Two legs of a folding side table need a rail to make them a frame. The same rail stops the table's second pair of legs when it closes. Positions are from the rail's middle.

- Joined legs: 18 mm thick and 36 mm deep, centred 179 mm to each side. Their rear edges have notches 48.2 mm wide and 2 mm deep.
- Second pair: 18 mm thick, centred 198.6 mm to each side. At closing their edges come nearly level with the joined legs' edges and must land on this rail, with the frames within 2° of parallel. Both pairs pivot 267 mm up the legs from the rail's centre.
- Room: 250 mm to each side.
- Load: 12 Nm at each joint when the table top is pushed sideways.
- Indoors, visible, to be refinished by the owner.
- Yearly need: 1,500.

The second pair of legs reaches 207.6 mm from the middle, so the rail must run past the frame that it joins. At 450 mm long it covers them with 17 mm to spare.

It is planed sheesham, 48 x 12 mm, oiled, with its edges eased by 2 mm. Housings 3 mm deep fit over the legs and hold their spacing. With the legs' 2 mm notches they put the rail's back 5 mm inside the leg edges. The closing legs meet it 245 mm from the pivot, so they stop at 5 / 245, or 1.2° from parallel.

Each joint is glued and has two countersunk 4 mm screws, 28 mm apart. If the glue did nothing, 12 Nm would put 430 N on each screw, so the glue and the housing's sides share the load. The housing leaves 9 mm of wood at the joint.

The part in CadQuery (millimetres):

```python
"""Rear stretcher."""

import cadquery as cq

THICK = 18
EASE = 2
SCREW_D = 4
HANDLE_L = 300
PLAY = 0.75                         # on each side of a batten of the table top, which lies between the handle's end and a leg
SHIM_T = 0.5
STRETCHER_L, STRETCHER_W, STRETCHER_T = 450, 48, 12
HOUSING = 3
FIT = 0.2
FIXING_PITCH = 28
REAR_SCREW_HOLE = 4.5
INNER_BATTEN_X = HANDLE_L / 2 + PLAY + THICK / 2
INNER_LEG_X = INNER_BATTEN_X + THICK + PLAY + SHIM_T
STANDING = (True, True, False)


def stretcher(leg_x):
    """Along x; its back, with a housing for each leg, at z = 0."""
    housings = (
        cq.Workplane("XY")
        .pushPoints([(-leg_x, 0), (leg_x, 0)])
        .box(THICK + FIT, STRETCHER_W, HOUSING, centered=STANDING)
    )
    return (
        cq.Workplane("XY")
        .box(STRETCHER_L, STRETCHER_W, STRETCHER_T, centered=STANDING)
        .edges()
        .fillet(EASE)
        .cut(housings)
    )


def fixings(leg_x):
    """Where the screws enter the stretcher's face."""
    return [(x, y / 2) for x in (-leg_x, leg_x) for y in (-FIXING_PITCH, FIXING_PITCH)]


result = (
    stretcher(INNER_LEG_X)
    .faces(">Z")
    .workplane(origin=(0, 0, 0))
    .pushPoints(fixings(INNER_LEG_X))
    .cskHole(REAR_SCREW_HOLE, 2 * SCREW_D, 90)
)
```
